- Job: brush settled dirt off a pool floor as a small cleaning robot passes over it, in both directions.
- Datum: top face of the robot's 3 mm floor plate, at the middle of a slot 170.6 x 2.4 mm. The pool floor is 17 mm below.
- A flat steel plate is screwed down over the slot. Its underside stops 5.2 mm above the datum and it reaches at least 85 mm each way along the slot and 10 mm to each side.
- Keep within 5.5 mm of the slot's centreline above the floor plate.
- Only about 1.6 N of thrust moves the robot, so drag must be small.
- Suction of 0.02 bar above the slot must not draw water through it.
- Chlorinated water, sand, sun.
- 60,000 a year.

With so little thrust available, the part has to touch the pool floor without gripping it. I press it in silicone, which stays flexible in pool water, as one blade with a head.

The head is 174 x 7 mm, too wide to fall through the slot. It is 4.4 mm high, and a narrow ridge on top reaches 6 mm. The plate stops at 5.2 mm, so it squeezes only the ridge, by 0.8 mm, and presses the head down over the slot.

Below, the blade stays about 2 mm thick to 8 mm under the datum, so it doesn't fold where it leaves the slot. The last 9 mm thin to 0.6 mm at the tip and just reach the pool floor. Sixteen slits divide this edge into 17 fingers, each about 8.5 mm wide, so one can ride over a stone while the others keep brushing. The blade is symmetrical because it works both ways. Every face tapers away from the parting under the head.

The model, in FreeCAD:

```python
"""Scraper. A slit blade whose thin fingers brush the floor; a trim plate squeezes the ridge on its head"""

import math
import FreeCAD as App
import Part
from FreeCAD import Vector

WALL, DRAFT = 3, 1
BOTTOM_Z = 14
SCRAPER_L = 170
PLATE_Z = 22.2
FLOOR_Z = BOTTOM_Z + WALL


def tan(angle):
    return math.tan(math.radians(angle))


def outline(w, l, r, z):
    """A w by l rectangle with corners r, centred on the z axis at height z."""
    x, y = w / 2, l / 2
    if not r:
        corners = [(-x, -y), (x, -y), (x, y), (-x, y), (-x, -y)]
        return Part.makePolygon([Vector(px, py, z) for px, py in corners])

    def line(x0, y0, x1, y1):
        return Part.LineSegment(Vector(x0, y0, z), Vector(x1, y1, z)).toShape()

    def corner(cx, cy, start):
        points = []
        for angle in (start, start + 45, start + 90):
            a = math.radians(angle)
            points.append(Vector(cx + r * math.cos(a), cy + r * math.sin(a), z))
        return Part.Arc(*points).toShape()

    ix, iy = x - r, y - r
    return Part.Wire([
        line(-ix, -y, ix, -y), corner(ix, -iy, -90),
        line(x, -iy, x, iy), corner(ix, iy, 0),
        line(ix, y, -ix, y), corner(-ix, iy, 90),
        line(-x, iy, -x, -iy), corner(-ix, -iy, 180),
    ])


def slab(w, l, r, z0, z1, draft=DRAFT):
    """A rib, pad or pocket: w by l with corners r at z0, widening by its draft toward z1."""
    more = abs(z1 - z0) * tan(draft)
    wires = [outline(w, l, r, z0),
             outline(w + 2 * more, l + 2 * more, r + more if r else 0, z1)]
    return Part.makeLoft(wires, True, True)


room, fingers = PLATE_Z - FLOOR_Z, 9 - FLOOR_Z

head = slab(SCRAPER_L + 4, 7, 1, room - 0.8, 0, 2)
ridge = slab(SCRAPER_L, 1.8, 0.6, room + 0.8, room - 1, 10)
blade = slab(SCRAPER_L - 0.4, 1.8, 0, fingers, 0)

# The thin lower blade, slit into fingers
tips = slab(SCRAPER_L - 1.4, 0.6, 0, -FLOOR_Z, fingers, 1.3)
slit = slab(1.5, 4, 0, fingers, -FLOOR_Z)
tips = tips.cut([slit.translated(Vector(10 * (i - 7.5), 0, 0)) for i in range(16)])

result = head.multiFuse([ridge, blade] + tips.Solids)
Part.show(result)
```
